A robot's base is open below for fitting its motor and harness, and this lid closes it for good before the arm is set on a flat stand. It lies in a round recess 185 mm across and 5 mm deep, on a gasket 0.8 mm thick when squeezed, with eight M4 threads on a 172 mm circle; nothing may stand out past the recess, rinse water can creep in beneath, and the yearly need is 3,000.

Depth decides this piece. Of the 5 mm, the gasket takes 0.8 mm, and low button heads for M4 take 2.2 mm. A plate of 1.5 mm brings the stack to 4.5 mm and leaves 0.5 mm to the stand.

That is thin for a disc 184 mm across, but it carries no load. What matters is its stiffness between screws, which stand 172 × sin 22.5° = 66 mm apart, so that the gasket stays squeezed. Steel does this better than aluminium or plastic of the same thickness, so I take DC01 sheet, cut by laser with eight 4.5 mm holes and zinc plated against damp.

The disc is 1 mm smaller than the recess and drops in without fitting. It stays flat: a pressed rim or rib would need a tool and use up the depth.

The model, in FreeCAD:

```python
"""Bottom plate."""

import math

import FreeCAD as App
import Part
from FreeCAD import Vector

CLEAR = {3: 3.4, 4: 4.5, 5: 5.5, 6: 6.6, 8: 9, 10: 11, 12: 13.5}


def polar(r, degrees, about=(0, 0)):
    return about[0] + r * math.cos(math.radians(degrees)), about[1] + r * math.sin(math.radians(degrees))


def ring(circle, count, start=0):
    return tuple(polar(circle / 2, start + 360 * k / count) for k in range(count))


BOTTOM_D = 184
BOTTOM_T = 1.5
BOTTOM_BOLTS = ring(172, 8)

blank = Part.makeCylinder(BOTTOM_D / 2, BOTTOM_T)
holes = [Part.makeCylinder(CLEAR[4] / 2, BOTTOM_T + 2, Vector(x, y, -1)) for x, y in BOTTOM_BOLTS]

result = blank.cut(holes)
Part.show(result)
```
